This is one of the two lengthwise members on which customers mount a deck, a mower or a sprayer. They weld or bolt to it wherever they like, so the whole top must be flat and free.

From the front face of the frame: two posts, 41.3 mm square, hold it from below at 233 and 1,201 mm. Crosswise rails of the same square section butt against its inner side, with their centres at 21 and 1,201 mm. The two members share 2,000 N, which may stand midway between the posts or right at the front end. A kerb strike on one wheel, about 4,900 N, also racks the frame. The top is 500 mm above the floor, and the screws of the motor cowls below reach 434 mm. People handle the open ends. Yearly need: 400.

Half the load, 1,000 N, in the middle of a 968 mm span gives 242 N m. At the front end it hangs 233 mm beyond the post and gives nearly the same, 233 N m. One constant section therefore suits the whole length.

I take square S235 tube, 41.275 mm with a 2.7 mm wall. Its section modulus is about 4,800 mm³, so the stress is 50 MPa and the sag at mid-span about 0.9 mm. What a kerb strike adds is to be tested. The size matches posts and crosswise rails, so all faces lie flush for welding, and it leaves 25 mm above the screws of the motor cowls.

The tube is sawn to 1,221 mm, flush with the outer faces of the crosswise rails. I drill no holes, since nobody knows yet where the customer needs them. It stays bare and oiled, ready for welding. The ends are filed to 0.3 mm inside and out for the hands that hold them.

CAD program (OpenSCAD, mm):

```openscad
// Long rail. Its open ends are dressed inside and out.

$fn = 96;

TUBE_WALL = 2.7;
TUBE_R = 4;
EDGE_BREAK = 0.3;  // filed on the sawn ends
RAIL = 41.275;
CARRIER_FRONT = -550;
REAR_POST_Y = 630;
CARRIER_REAR = REAR_POST_Y + RAIL;

length = CARRIER_REAR - CARRIER_FRONT;
bore_r = TUBE_R - TUBE_WALL;
eps = 0.01;

// Hull of the children set at the four corner centres, which the
// outside and the bore share.
module corner_hull() {
    c = RAIL / 2 - TUBE_R;
    hull()
        for (x = [-c, c], y = [-c, c])
            translate([x, y, 0]) children();
}

// Along Z from 0, with both ends chamfered.
module outside() {
    corner_hull() {
        cylinder(h = length, r = TUBE_R - EDGE_BREAK);
        translate([0, 0, EDGE_BREAK])
            cylinder(h = length - 2 * EDGE_BREAK, r = TUBE_R);
    }
}

// Chamfer of the bore at z = 0.
module bore_chamfer() {
    translate([0, 0, -eps])
        corner_hull()
            cylinder(h = EDGE_BREAK + 2 * eps,
                     r1 = bore_r + EDGE_BREAK + eps,
                     r2 = bore_r - eps);
}

module rail() {
    difference() {
        outside();
        translate([0, 0, -1])
            corner_hull() cylinder(h = length + 2, r = bore_r);
        bore_chamfer();
        translate([0, 0, length]) mirror([0, 0, 1]) bore_chamfer();
    }
}

rail();
```
